- The outer body of a soft gripper finger, which touches eggs, rolls and fruit 45 to 90 mm across and presses up to 2 N near its tip.
- Inside it lies a ready-made air core of platinum silicone, Shore 30 A, wound with thread. It is 18 wide and 6.2 high, flat on top, narrowing to a flat keel, and runs from 7 mm behind the hub's face (the datum) to 108 mm beyond it. Under the thread, a spine of glass cloth 8 wide lies 0.3 deep in a channel along the keel; it turns round the core's far end and comes back on top as far as 91 mm from the hub's face. A row of 1.5 mm holes along the keel lets rubber through the cloth.
- Under air the core curls toward its keel side, by up to 75°. The body must follow, spring back, and never peel off the core.
- Root: a socket 19.9 wide and 11.9 deep, flat on the back, with short flanks and a half-elliptical underside. Its flat side lies 0.75 above the core. The body has 3 mm of the socket's depth.
- Tip no more than 130 mm from the hub's face.
- 60 a year, at room temperature.

Nothing joins a silicone core better than the same silicone, so I pour the body round the core in a tray mould with a lid. It fuses to the core between the turns of thread and soaks into them. On the keel it soaks into the cloth and holds through its holes. Sixty a year suit hand casting.

The back is flat, with 0.8 mm of rubber over the winding. The pad side has to press and also bend. Five pads at 21 mm pitch are 12 mm deep, with 5 mm of solid rubber under the core. Between them the waists are only 8.5 mm deep, with 1.5 mm under the core, so the bending gathers there and the pads keep their shape. The pads are broader than the waists, to give more contact.

The last pad is centred at 105 mm and ends in a half-round tip of 10 mm radius, 115 mm from the hub. The root is the plain 20 × 12 mm section, carried 3 mm back, so the socket squeezes it by 0.05 mm all round.

CAD program (FreeCAD, mm):

```python
"""Finger. The same silicone, cast round the wound bladder; it fuses with the bladder between the turns, and soaks into thread and cloth."""

import math
import FreeCAD as App
import Part
from FreeCAD import Vector

FINGER_WIDTH = 20
PADS = 5
PITCH = 21
PAD_DEPTH = 12
WAIST_DEPTH = 8.5
PAD_FULLNESS = 0.65  # under 1, the pads are broader than the waists
FLANK = 2  # straight side below the back
BACK_EDGE_R = 0.6
SECTIONS = 12  # to a pad
TIP_CENTRE = PADS * PITCH
FINGER_LENGTH = TIP_CENTRE + FINGER_WIDTH / 2
ROOT_LENGTH = 3  # in the socket
COVER = 0.8  # of rubber over the winding
BLADDER_WIDTH = 18
BLADDER_HEIGHT = 6.2
CORNER_R = 2.2
NECK = 3  # of the bladder, bare behind the collar
COLLAR = 1  # close turns that start the winding
HITCHES = 4  # end the winding
HITCH_WIDTH = 1
SPINE_WIDTH = 8
SPINE_RETURN = 12  # its end comes round the nose and runs back under the winding
CORD_DEPTH = 0.3  # the thread, flattened in its groove
CORD_WIDTH = 0.6
CORD_PITCH = 3
CORD_STARTS = 3  # of each hand
CORD_TURNS = 34  # of each hand
CORD_LEAD = CORD_STARTS * CORD_PITCH
MOUTH = -ROOT_LENGTH - COLLAR - NECK
CORD_END = CORD_TURNS * CORD_PITCH - ROOT_LENGTH
NOSE = CORD_END + HITCHES * HITCH_WIDTH  # where the bladder rounds off
BORE_DEPTH = COVER + BLADDER_HEIGHT / 2


def section_beyond(section, y):
    """What of a section lies on the far side of y."""
    side = Part.makeBox(2 * FINGER_LENGTH, FINGER_WIDTH, 2 * PAD_DEPTH, Vector(0, y, -1.5 * PAD_DEPTH))
    return section.common(side).Faces[0]


def half_round(x, depth=PAD_DEPTH):
    """The finger's section at x: a flat back, short flanks and half an ellipse."""
    side = FINGER_WIDTH / 2
    back = side - BACK_EDGE_R
    middle = BACK_EDGE_R * math.sqrt(0.5)
    ellipse = Part.Ellipse(Vector(x, side, -FLANK), Vector(x, 0, -depth), Vector(x, 0, -FLANK))
    edges = [
        ellipse.toShape(0, math.pi),
        Part.LineSegment(Vector(x, -side, -FLANK), Vector(x, -side, -BACK_EDGE_R)).toShape(),
        Part.Arc(Vector(x, -side, -BACK_EDGE_R), Vector(x, -back - middle, middle - BACK_EDGE_R),
                 Vector(x, -back, 0)).toShape(),
        Part.LineSegment(Vector(x, -back, 0), Vector(x, back, 0)).toShape(),
        Part.Arc(Vector(x, back, 0), Vector(x, back + middle, middle - BACK_EDGE_R),
                 Vector(x, side, -BACK_EDGE_R)).toShape(),
        Part.LineSegment(Vector(x, side, -BACK_EDGE_R), Vector(x, side, -FLANK)).toShape(),
    ]
    return Part.Face(Part.Wire(edges))


def finger_depth(x):
    """From a pad's crest at each pitch down to the waist between two."""
    return WAIST_DEPTH + (PAD_DEPTH - WAIST_DEPTH) * abs(math.cos(math.pi * x / PITCH)) ** (2 * PAD_FULLNESS)


def finger_outside():
    """Root, pads and tip as one solid."""
    stations = [k * PITCH / SECTIONS for k in range(SECTIONS + 1)]
    half_section = section_beyond(half_round(TIP_CENTRE), 0)
    knuckle = Part.makeLoft([half_round(x, finger_depth(x)).OuterWire for x in stations], True, False, False, 8)
    knuckles = [knuckle.translated(Vector(k * PITCH, 0, 0)) for k in range(PADS)]
    tip = half_section.revolve(Vector(TIP_CENTRE, 0, 0), Vector(0, 0, -1), 180)
    root = half_round(0).extrude(Vector(-ROOT_LENGTH, 0, 0))
    return root.multiFuse(knuckles + [tip]).removeSplitter()


def bladder_section(x, inset=0):
    """The bladder's outside at x, or what lies so far within it."""
    top, bottom = -COVER - CORNER_R, CORNER_R - COVER - BLADDER_HEIGHT
    back, keel = BLADDER_WIDTH / 2 - CORNER_R, SPINE_WIDTH / 2
    radius = CORNER_R - inset
    corners = [Vector(x, -keel, bottom), Vector(x, keel, bottom), Vector(x, back, top), Vector(x, -back, top)]
    sides = list(zip(corners, corners[1:] + corners[:1]))
    outward = [(b - a).cross(Vector(1, 0, 0)).normalize() * radius for a, b in sides]
    edges = []
    for (a, b), out, next_out in zip(sides, outward, outward[1:] + outward[:1]):
        middle = (out + next_out).normalize() * radius
        edges.append(Part.LineSegment(a + out, b + out).toShape())
        edges.append(Part.Arc(b + out, b + middle, b + next_out).toShape())
    return Part.Face(Part.Wire(edges))


def bladder_bar(start, end, inset=0):
    return bladder_section(start, inset).extrude(Vector(end - start, 0, 0))


def bladder_body(start, nose, inset=0):
    """The same with a closed end: at nose, the section's flank turns round both corners and runs across."""
    flank = section_beyond(bladder_section(nose, inset), SPINE_WIDTH / 2)
    corner, down = Vector(nose, SPINE_WIDTH / 2, 0), Vector(0, 0, -1)
    turn = flank.revolve(corner, down, 90)
    other_turn = turn.mirror(Vector(0, 0, 0), Vector(0, 1, 0))
    across = flank.rotated(corner, down, 90).extrude(Vector(0, -SPINE_WIDTH, 0))
    return bladder_bar(start, nose, inset).multiFuse([turn, other_turn, across]).removeSplitter()


def spine_layer(outer, inner):
    """What lies between two depths along the spine's way: up the keel, round the nose and a little way back."""
    layer = bladder_body(MOUTH, NOSE, outer).cut(bladder_body(MOUTH, NOSE, inner))
    outline = [(MOUTH, -PAD_DEPTH), (FINGER_LENGTH, -PAD_DEPTH), (FINGER_LENGTH, 0), (NOSE - SPINE_RETURN, 0),
               (NOSE - SPINE_RETURN, -BORE_DEPTH), (MOUTH, -BORE_DEPTH), (MOUTH, -PAD_DEPTH)]
    way = Part.Face(Part.makePolygon([Vector(x, -SPINE_WIDTH / 2, z) for x, z in outline]))
    return layer.common(way.extrude(Vector(0, SPINE_WIDTH, 0)))


def cord_pattern():
    """Where thread lies, as seen from the back and drawn through the finger: both hands of the winding, and a band at each end."""
    slant = math.degrees(math.atan2(CORD_LEAD / 2, BLADDER_WIDTH))
    pattern = []
    for first, angle in ((CORD_LEAD / 4 - CORD_PITCH, -slant), (-CORD_LEAD / 4, slant)):
        cord = Part.makeBox(CORD_WIDTH, FINGER_WIDTH, PAD_DEPTH, Vector(-CORD_WIDTH / 2, -FINGER_WIDTH / 2, -PAD_DEPTH))
        cord.rotate(Vector(0, 0, 0), Vector(0, 0, 1), angle)
        pattern.append(Part.makeCompound([cord.translated(Vector(first - ROOT_LENGTH + k * CORD_PITCH, 0, 0))
                                          for k in range(CORD_TURNS + 2)]))
    pattern.append(Part.makeCompound([
        Part.makeBox(NECK + COLLAR, FINGER_WIDTH, PAD_DEPTH, Vector(MOUTH, -FINGER_WIDTH / 2, -PAD_DEPTH)),
        Part.makeBox(NOSE - CORD_END, FINGER_WIDTH, PAD_DEPTH, Vector(CORD_END, -FINGER_WIDTH / 2, -PAD_DEPTH)),
    ]))
    return pattern


def wound_bladder():
    """Bladder, spine and winding as one solid, as the finger's mould takes them; the spine's channel is open between the turns."""
    channel = spine_layer(-CORD_DEPTH, CORD_DEPTH)
    for cords in cord_pattern():
        channel = channel.cut(cords)
    wound = bladder_body(MOUTH + NECK, NOSE).fuse(bladder_bar(MOUTH, MOUTH + NECK, CORD_DEPTH))
    return wound.cut(channel)


finger = finger_outside().cut(wound_bladder()).removeSplitter()

result = finger
Part.show(result)
```
